- Keeps the filler cap of a spray tank from being lost in the field.
- Datum: the tank's skin on the neck's axis; z outward, y across.
- On the cap: a fixed stud of 15 mm diameter stands on the axis, under a 36 mm head. The gap below the head runs from z = 39 to 41.2. The cap must turn freely on its thread while attached.
- On the neck: an M4 bolt lies crosswise at y = −77, z = 6.5, between two lugs 15 mm apart.
- The cap is 141 mm across. It rises 18 mm in three turns and is then lifted off and hung to one side.
- Light pulls by hand only, but thousands of bends, in crop chemicals and sun.
- Yearly need: 4,000.

The strap has to bend every time the tank is filled, so it is moulded in EPDM, which stands weather and needs no hinge pieces of its own.

At the cap it ends in a 32 mm disc, 2 mm thick, with a 15.4 mm eye. That leaves 0.2 mm all round the stud and 0.2 mm under the head, so the cap turns while the strap stays where it is. The disc hides under the head.

The strap is 14 mm wide, which gives 0.5 mm of play at each lug. Its lower end thickens to a 9.2 mm eye with a 4.2 mm hole, so that the M4 bolt acts as a hinge pin.

Between the two it is moulded in a bow that swings out past the cap's edge to about y = −92. The bow holds enough length for roughly 20 mm of lift; beyond that the rubber stretches a little as the cap is tipped off.

The model, in build123d:

```python
"""Tether. Its loop is long enough for the cap to rise clear of the neck."""

from build123d import *

CAP_TOP = 39
BUTTON_D = 36
TETHER_W = 14
TETHER_T = 2
TETHER_EYE = 15.4
BAND_H = 13
BAND_SCREW_Y = -77
BAND_HOLE = 4.2


def level(z):
    return Plane.XY.offset(z)


mid = CAP_TOP + TETHER_T / 2
with BuildPart() as tether:
    with BuildSketch(Plane.YZ):
        with BuildLine():
            Line((-10, mid), (-60, mid))
            Spline((-60, mid), (-92, 27), (BAND_SCREW_Y - 2.3, BAND_H / 2 + 2.3), tangents=((-1, 0), (0.7, -0.7)))
        trace(line_width=TETHER_T)
        with Locations((BAND_SCREW_Y, BAND_H / 2)):
            Circle(4.6)
            Circle(BAND_HOLE / 2, mode=Mode.SUBTRACT)
    extrude(amount=TETHER_W / 2, both=True)
    with BuildSketch(level(CAP_TOP)):
        Circle(BUTTON_D / 2 - 2)
    extrude(amount=TETHER_T)
    with Locations((0, 0, CAP_TOP + TETHER_T)):
        Hole(TETHER_EYE / 2, TETHER_T)

result = tether.part
```
